The lid of a vacuum robot's dust bin needs an airtight joint that the owner can open by hand. Lid and bin share a symmetrical outline; half of it runs through (36.3, 32), (47.2, 94), (101, 94), (101, 104) and (47.6, 140) mm, with 5 mm corner radii. Set in from that outline, the bin wall's inner face lies at 2.0 mm, and a lip under the lid has its outer face at 3.4 mm. The lip is 2 mm deep. The seal goes between them, against up to 3 kPa and fine dust, and must stay on the lid when it is lifted. Plan for 30,000 a year.

The gap between lip and wall is 1.4 mm all round, and moulded parts of this size vary by some tenths. Soft foam takes that up without a hard push, so the lid still comes off by hand. I cut a ring 2.0 mm wide, with its inner edge on the lip; the wall then squeezes it by 0.6 mm, or 30%. The sheet is 2 mm thick, as deep as the lip, so the foam is backed over its full height. The ring follows the outline from 1.4 to 3.4 mm inside it, and one steel-rule die cuts it whole, without a joint that could leak. A ring so thin and half a metre round would flop about, so it has an adhesive back and is laid against the lip, which guides it.

As drawn, the bin's rim has a square inner edge, and the lid doesn't close properly on this ring: the edge lands on the outer 0.6 mm of the foam, which is stuck to the lid there and can't move aside. So I ask the bin's designer for a chamfer of 1 mm at 45 degrees on that edge, to be drawn before the seal is made: it leads the foam into the gap, and the flat of the rim then ends 0.4 mm short of the stuck foam. Below the chamfer, the wall still squeezes the foam by 30% over the last 1 mm of its height.

CAD program (CadQuery, mm):

```python
"""Bin seal."""

import cadquery as cq

CONTAINER = [(36.3, 32.0), (47.2, 94.0), (101.0, 94.0), (101.0, 104.0), (47.6, 140.0)]  # half of the rim
LID_LIP = 3.4
BIN_SEAL_T = 2.0


def container_outline(inset):
    points = CONTAINER + [(-x, y) for x, y in CONTAINER[::-1]]
    rim = cq.Wire.makePolygon([cq.Vector(x, y, 0) for x, y in points], close=True)
    return rim.fillet2D(5, rim.Vertices()).offset2D(-inset)[0]


result = (
    cq.Workplane("XY")
    .add(container_outline(1.4))  # the wall squeezes it by 30%, below the 1 mm chamfer that the bin's rim still needs
    .add(container_outline(LID_LIP))
    .toPending()
    .extrude(BIN_SEAL_T)
)
```
